- Stands between the two friction discs of a holding brake and gives each a face to grip. It must not turn, but must float along the axis so that both discs share the spring force.
- Datum: brake axis; mm.
- Disc linings on both sides: 130 outside, 100 inside.
- Four fixed posts, 9 across, at radius 70.5, from 60°. They stop the plate from turning.
- Four M5 screws with heads 8.5 across are passed through to the brake's base after the stack is built, at radius 70.5, from 30°.
- Surrounding bore: 154.
- Clamped with 720 N. Torque from both faces: about 23 N m.
- 10,000 a year.

The plate is squeezed evenly from both sides, so it needs flatness more than strength. It is blanked from 2 mm mild steel and ground on both faces to 1.8.

Eight notches open to the rim. Four are 9.5 wide and slide on the posts with 0.25 a side. Each takes 23 / 0.0705 / 4 = 82 N, little even for a thin edge. The other four are 10.5 wide and let the screw heads through, so the finished brake can be bolted down as a unit.

Every notch ends outside radius 65, so the linings meet unbroken steel. The bore of 98 backs their inner edge as well. The outside of 152 leaves 1 mm to the surrounding bore, more than the play on the posts.

The model, in FreeCAD:

```python
"""Centre plate. Floats on the guides between the two discs."""

import math
import FreeCAD as App
import Part
from FreeCAD import Vector

BRAKE_D = 152
BRAKE_RING_R = 70.5  # guides (the fixed posts) and screws
BRAKE_MOUNT_ANGLE = 30
BRAKE_GUIDE_ANGLE = 60
CENTRE_PLATE_T = 1.8
PLATE_BORE = 98
GUIDE_D = 9
GUIDE_PLAY = 0.5
SCREW_NOTCH_W = 10.5

Z = Vector(0, 0, 1)


def notch(angle, width):
    """A round-ended notch, open outwards."""
    r, h = BRAKE_RING_R, width / 2
    a, b = Vector(r, -h, 0), Vector(r + 20, -h, 0)
    c, d = Vector(r + 20, h, 0), Vector(r, h, 0)
    wire = Part.Wire([
        Part.makePolygon([a, b, c, d]),
        Part.Arc(d, Vector(r - h, 0, 0), a).toShape(),
    ])
    return Part.Face(wire).extrude(Z * CENTRE_PLATE_T).rotated(Vector(), Z, angle)


def notched_ring(bore, notches):
    """The plate, with open notches: (first angle, width), four of each."""
    # the seam of the disc lies in the first notch
    disc = Part.makeCylinder(BRAKE_D / 2, CENTRE_PLATE_T).rotated(Vector(), Z, notches[0][0])
    ring = disc.cut([notch(angle + 90 * i, width) for angle, width in notches for i in range(4)])
    ring = ring.removeSplitter().Solids[0]
    corners = [
        e for e in ring.Edges
        if abs(e.CenterOfMass.z - CENTRE_PLATE_T / 2) < 0.01
        and math.hypot(e.CenterOfMass.x, e.CenterOfMass.y) > BRAKE_D / 2 - 0.01
    ]
    ring = ring.makeFillet(2, corners)
    return ring.cut(Part.makeCylinder(bore / 2, CENTRE_PLATE_T))


GUIDED_NOTCHES = [(BRAKE_MOUNT_ANGLE, SCREW_NOTCH_W), (BRAKE_GUIDE_ANGLE, GUIDE_D + GUIDE_PLAY)]

result = notched_ring(PLATE_BORE, GUIDED_NOTCHES)
Part.show(result)
```
